The round glass window of a lidar scanner, 70 mm across and 3 mm thick, needs a seal against the moulded floor above it, to keep dust and damp out of the optics. The floor has a 62 mm opening for the laser beam, which must stay clear, and a rim of 70.3 mm inside diameter at its foot surrounds the seat. A bezel on fixed posts presses the glass up and leaves 1.6 mm between glass and floor; we build 4,000 scanners a year.

Opening and rim leave a flat ring, 62 mm inside and 70 mm outside, so the seal is 4 mm wide. The free choices are material and thickness.

The posts fix the gap at 1.6 mm, so the squeeze depends on the sheet alone. A 2 mm sheet is compressed by 0.4 mm, or 20%. That closes small unevenness in the moulded floor without loading the glass hard. A 1.5 mm sheet would not touch both sides.

EPDM stands up to weather and damp. The sheet must be soft closed-cell sponge, not solid rubber. Solid rubber keeps its volume: squeezed from 2 to 1.6 mm, the 4 mm wide ring would widen to 5 mm and bulge into the opening, and at 0.5 N/mm² or more its 829 mm² would press on the glass with over 400 N. Sponge takes up the squeeze in its cells, at about 0.05 N/mm², or some 40 N in all. The ring has a constant thickness and no other features, so it is cut from sheet on a steel-rule die, which needs no mould. Adhesive on both faces holds it to the floor, and the glass to it, while the bezel is fitted.

The model, in CadQuery:

```python
"""Window gasket."""

import cadquery as cq

WINDOW_D = 70
GASKET_T = 2


def ring(bore, d, length):
    return cq.Workplane("XY").circle(d / 2).circle(bore / 2).extrude(length)


def make_window_gasket():
    return ring(WINDOW_D - 8, WINDOW_D, GASKET_T)


result = make_window_gasket()
```
